- Job: the black tip of a toy ray gun, with a front sight. The lit red barrel behind it must glow through the opening.
- Datum: the flat front face of the barrel, 11.1 mm high and 6.7 mm wide.
- From that face a tenon stands 5.5 mm forward, 7.9 mm high and 4.3 mm wide at its root, with 0.6 degrees of draft. The barrel is clear red polystyrene.
- A child may pull at the tip with 70 N along the gun; it must not come off.
- Indoor use, 100,000 a year.

With a polystyrene tenon to hold, a styrene plastic is the natural partner: one solvent cement bonds both. High-impact polystyrene is tougher than the clear grade and blocks the light where the tip should look black.

The body is 11.4 x 7.4 mm, so it just covers the barrel's face, and 7.5 mm long. Its socket measures 8 x 4.4 mm and is 6 mm deep, which leaves 0.5 mm in front of the tenon for spare cement. The bond covers about 24.4 x 5.5 = 134 mm², so 70 N shears it at 0.5 MPa. No screw or snap is needed.

A 5.2 x 3 mm opening in the front wall shows the glowing end of the barrel. The sight is a fin 2.8 mm wide on top. Socket and opening lie on the core and the outside in the cavity, so the mould needs no slide.

The model, in CadQuery:

```python
"""Muzzle. z = 0 is the barrel's front face; z points forward, and x is up on the gun."""

import cadquery as cq

THIN = 1.5
DRAFT, PIN_DRAFT = 1, 0.6
MUZZLE_L = 7.5

muzzle = (
    cq.Workplane("XY")
    .placeSketch(cq.Sketch().rect(11.4, 7.4).vertices().fillet(1))
    .extrude(MUZZLE_L, taper=2)
    .faces(">Z")
    .edges()
    .fillet(0.4)
)

sight = (
    cq.Workplane("XZ")
    .polyline([(5, 0), (7.9, 0), (7.7, 3.5), (5.2, MUZZLE_L - 0.6)])
    .close()
    .extrude(2, both=True)
    .edges(cq.selectors.NearestToPointSelector((7.7, 0, 3.5)))
    .fillet(3)
)
sight = sight.intersect(
    cq.Workplane("XY").center(5, 0).rect(10, 2.8).extrude(MUZZLE_L, taper=DRAFT)
)

pocket = cq.Workplane("XY").rect(8, 4.4).extrude(MUZZLE_L - THIN, taper=PIN_DRAFT)
bore = (
    cq.Workplane("XY", origin=(0, 0, 3))
    .rect(5.2, 3)
    .extrude(MUZZLE_L - 3)
    .edges("|Z")
    .fillet(1.4)
)

result = muzzle.union(sight).cut(pocket).cut(bore)
```
